We need a shelf in each front corner of a pallet truck, 600 a year. Datum: x from the heel wall (minus is forward), y outward from the centreline; the top is 234 mm high.

- Frame cheek: outer face at y = 200, from x = -295 to -90; it carries the shelf.
- Castor sleeve, 40 mm across: (-205, 290). It brings 370 N upward, and 2 kN at its stop. The castor's wheel trails 25 mm behind the sleeve's axis and swings all round.
- Scanner hanging below: M4 screws at (-288.5, 312.5) and (-264.5, 336.5); its plug needs 14 mm at (-275.1, 323.1).
- Right side only: a 4 kg pump on M8 screws from below, at (-170, 218) and (-170, 268).
- Left side only: computer, M4 at (-260, 238) and (-96, 238); network switch, M4 at (-218, 343) and (-94, 343).

Covers stand at y = 368, on |x| + y = 633 at the corner, and on a nose arc of radius 1,548 about (1,210, 0). Moving lugs reach x = -74.

The two sides carry different equipment, but none of the holes clash. One flat plate with every hole therefore serves both corners, turned over for the left. That makes 600 identical pieces.

It is 10 mm S235, cut by laser, welded along the frame cheek and then coated. The castor sets the strength. The sleeve is 90 mm from the cheek, and the wheel can swing 25 mm further out: 2 kN at 115 mm is 230 N m. The welded edge is about 205 mm long, so the stress is 230,000/(205 × 10²/6) = 67 MPa. The thickness also gives the computer's and switch's M4 screws full threads without nuts. A laser doesn't cut such small holes cleanly through 10 mm, so all the M4 holes are drilled: 4.5 mm for the scanner, and 3.3 mm, then tapped, for the computer and switch. The program draws the tapped ones at the thread's 4 mm.

The sleeve's hole is 40.3 mm, so the sleeve drops in before welding. The scanner's and pump's holes are clearance holes, because their screws pull into those units.

The outline follows the covers 3 mm inside them at the nose and bevel, and stops 7 mm short of the side cover. The rear edge, at x = -85, stays 11 mm ahead of the moving lugs.

CAD program (OpenSCAD, mm):

```openscad
// Corner shelf. Drawn for the right side, and turned over for the left. z = 0 is its underside, 224 above the floor.

$fn = 96;

// clearance holes, ISO 273
CLEAR_4 = 4.5;
CLEAR_8 = 9;

HALF = 370;
NOSE = -340;
NOSE_R = 1550;
NOSE_ARC = 305;
FACET = 450;  // the bevelled corners' distance from the origin
CORNER_R = 22;
SKIN = 2;
FORK_Y = 190;
LUG_T = 20;
SHELF_T = 10;
SHELF_REAR = -85;
CASTOR_AT = [-205, 290];
SCANNER_AT = [-285, 333];
SCANNER_HOLES = [[12, -17], [12, 17]];
SCANNER_LEAD = [14, 0];

// centre and length
COMPUTER = [[-178, -238], 150];
NETWORK_SWITCH = [[-156, -343], 110];
EAR = 7;  // the units' screws stand EAR beyond their ends
PACK_AT = [-170, 243];
PACK_HOLES = [[0, -25], [0, 25]];

function polar(r, degrees, about = [0, 0]) = about + r * [cos(degrees), sin(degrees)];

// Circles of one diameter.
module discs(d, centres) {
    for (p = centres)
        translate(p) circle(d = d);
}

module window(u0, u1, v0, v1, r) {
    translate([u0 + r, v0 + r])
        offset(r = r)
            square([u1 - u0 - 2 * r, v1 - v0 - 2 * r]);
}

// The body from above: bowed nose, bevelled corners, straight sides.
module plan(inset, rear) {
    slope = asin(NOSE_ARC / NOSE_R);
    centre = [NOSE + NOSE_R, 0];
    end = polar(NOSE_R - inset, 180 - slope, centre);
    reach = (FACET - inset) * sqrt(2);
    run = polar(1, 90 - slope);
    first = polar((reach + end[0] - end[1]) / (run[1] - run[0]), 90 - slope, end);
    side = [first, [HALF - inset - reach, HALF - inset], [rear, HALF - inset]];
    steps = 48;
    nose = [for (i = [0 : steps])
        polar(NOSE_R - inset, 180 - slope + 2 * slope * i / steps, centre)];
    corner_r = max(CORNER_R - inset, 6);

    offset(r = corner_r) offset(delta = -corner_r)
        polygon(concat(
            nose,
            [for (p = side) [p[0], -p[1]]],
            [for (i = [2 : -1 : 0]) side[i]]
        ));
}

function unit_holes(unit) =
    [for (s = [-1, 1]) [unit[0][0] + s * (unit[1] / 2 + EAR), -unit[0][1]]];

linear_extrude(SHELF_T)
    difference() {
        intersection() {
            plan(SKIN + 3, 0);
            window(NOSE, SHELF_REAR, FORK_Y + LUG_T / 2, HALF - 9, 3);
        }
        discs(40.3, [CASTOR_AT]);
        translate(SCANNER_AT) rotate(-45) {
            discs(CLEAR_4, SCANNER_HOLES);
            discs(14, [SCANNER_LEAD]);
        }
        for (unit = [COMPUTER, NETWORK_SWITCH])
            discs(4, unit_holes(unit));
        translate(PACK_AT) discs(CLEAR_8, PACK_HOLES);
    }
```
